- Closes a drone's hollow front leg from below, carries the rubber foot and holds a 2.4 GHz antenna upright.
- Datum: the leg's axis at the ground, mm.
- Leg: bore 12.6 at the mouth, 12.2 at its inner floor, 15 up. A 1.4 screw comes down through the middle of that floor.
- The leg's side away from the body is open over 90°, up to 22.3 high, and over 130° below 11.6. This part must fill most of the opening, flush with an outside 14.6 across at the ground and 17.5 at 19 high.
- Antenna: 2.2 across, 10.5 long, standing from 3.2 high, 4.6 off the axis toward the opening; cable upward.
- Foot: 8 across, 2 thick, standing on the ground.
- Landing load: 12 N upward.
- Radio waves must pass the outer side.
- 100,000 a year.

The antenna looks out through this part, so it is moulded in ABS and painted without metal flake.

A central post, 3.6 mm thick at its foot, runs up to the leg's inner floor and takes the screw. It also carries the landing: 12 N on about 6.6 mm² at its top is 1.8 MPa. The foot sits in a recess 8.3 mm across and 0.5 mm deep, which keeps it from sliding sideways.

Round the post is a cup 12.0 mm across at the top, about 0.1 mm clear of the 12.2 mm bore. On the side toward the body, where nobody sees it, the cup is cut down to a low ring.

On the open side a cover with a 1 mm wall follows the leg's taper up to 20.2 mm. From 15 mm up it is cut back inside, to clear the edge of the leg's floor.

The antenna stands in a socket with a 2.3 mm bore, 2.8 mm deep. A block ties the socket to post and cover, so a pull on the cable does not snap it off.

CAD program (CadQuery, mm):

```python
"""Front leg insert."""

import math
import cadquery as cq

WALL = 1.0
DRAFT = math.tan(math.radians(0.7))
PLAY, LEAD_IN = 0.1, 0.3
PILOT_D = 1.1
POST_D = 3.4
ARM_Z = 19
LEG = [(8.75, ARM_Z), (7.3, 0.4)]  # (radius, z)
LEG_FLOOR_Z, INSERT_Z, FOOT_D, FOOT_H = 15, 1.5, 8, 2
FRONT_BORE_R = 6.3
COVER_ANGLE = 45
COVER_Z = 20.2
ANTENNA_X = -4.6
ANTENNA_Z = 3.2
ANTENNA_D = 2.2


def polar(r, degrees, about=(0, 0)):
    return about[0] + r * math.cos(math.radians(degrees)), about[1] + r * math.sin(math.radians(degrees))


def sector(first, last, r=20, inset=0):
    """A wedge from one angle round to another, reaching well past r, its sides drawn in by inset."""
    about = polar(inset / math.sin(math.radians((last - first) / 2)), (first + last) / 2)
    return [about, *(polar(1.3 * r, first + (last - first) * k / 3, about) for k in range(4))]


def wedge(first, last, z0, z1, inset=0, draft=DRAFT):
    """A sector from z0 to z1, narrowing by its draft."""
    return (
        cq.Workplane("XY", origin=(0, 0, z0))
        .polyline(sector(first, last, 10, inset)).close()
        .workplane(offset=z1 - z0)
        .polyline(sector(first, last, 10, inset + draft * abs(z1 - z0))).close()
        .loft(ruled=True)
    )


def turn(profile, x=0):
    """A profile (r, z) revolved about an upright axis."""
    return cq.Workplane("XZ", origin=(x, 0, 0)).polyline(profile).close().revolve(360, (0, 0), (0, 1))


def boss(d, z0, z1, x=0):
    """A round boss of diameter d at z0, narrowing toward z1."""
    return turn([(0, z0), (d / 2, z0), (d / 2 - DRAFT * abs(z1 - z0), z1), (0, z1)], x)


def hole(d, z0, z1, draft=0, x=0, lead=0):
    """The tool for a hole from z0 to z1, with a lead-in at z0."""
    down = math.copysign(lead, z1 - z0)
    return turn([(0, z0), (d / 2 + lead, z0), *([(d / 2, z0 + down)] if lead else []), (d / 2 - draft * abs(z1 - z0), z1), (0, z1)], x)


def leg_radius(z):
    """The leg's outside radius at z."""
    (r1, z1), (r2, z2) = LEG
    return r2 + (r1 - r2) * (z - z2) / (z1 - z2)


def front_insert_body(inset):
    """A cup inside the front leg, with the cover that stands in the leg's window."""
    floor, top = (FOOT_H + inset, COVER_Z + 1) if inset else (INSERT_Z, COVER_Z)
    r = FRONT_BORE_R - 0.3 - inset
    cover = turn([(0, top), (leg_radius(top) - inset, top), (leg_radius(floor) - inset, floor), (0, floor)])
    cover = cover.intersect(wedge(180 - COVER_ANGLE, 180 + COVER_ANGLE, top, floor, 0.1 + inset))
    return cover.union(boss(2 * r, LEG_FLOOR_Z + inset, floor))


def antenna_rib():
    """The block that ties the antenna's socket to the cup and the screw boss."""
    height = 3.3
    narrowing = 2 * DRAFT * height
    return (
        cq.Workplane("XY", origin=(-3.45, 0, FOOT_H + 0.5))
        .rect(6.9, 3.2)
        .workplane(offset=height)
        .rect(6.9 - narrowing, 3.2 - narrowing)
        .loft(ruled=True)
    )


def make_front_leg_insert():
    body = (
        front_insert_body(0)
        .cut(front_insert_body(WALL))
        .cut(hole(2 * FRONT_BORE_R + 1.2, COVER_Z + 1, LEG_FLOOR_Z, DRAFT))
        # The cup's hidden side is cut down to a ring
        .cut(wedge(-100, 100, FOOT_H + 3, COVER_Z + 1, draft=-DRAFT))
    )
    # An insert's screw boss and the seat of its foot
    body = (
        body.union(boss(POST_D + 0.2, FOOT_H, LEG_FLOOR_Z))
        .cut(hole(PILOT_D + 0.04, LEG_FLOOR_Z, LEG_FLOOR_Z - 4.8, DRAFT, lead=0.2))
        .cut(hole(FOOT_D + 0.3, INSERT_Z, FOOT_H))
    )
    return (
        body.union(boss(ANTENNA_D + 2, FOOT_H + 0.5, FOOT_H + 4, x=ANTENNA_X))  # the antenna's socket
        .union(antenna_rib())
        .cut(hole(ANTENNA_D + PLAY, FOOT_H + 4, ANTENNA_Z, x=ANTENNA_X, lead=LEAD_IN))
    )


result = make_front_leg_insert()
```
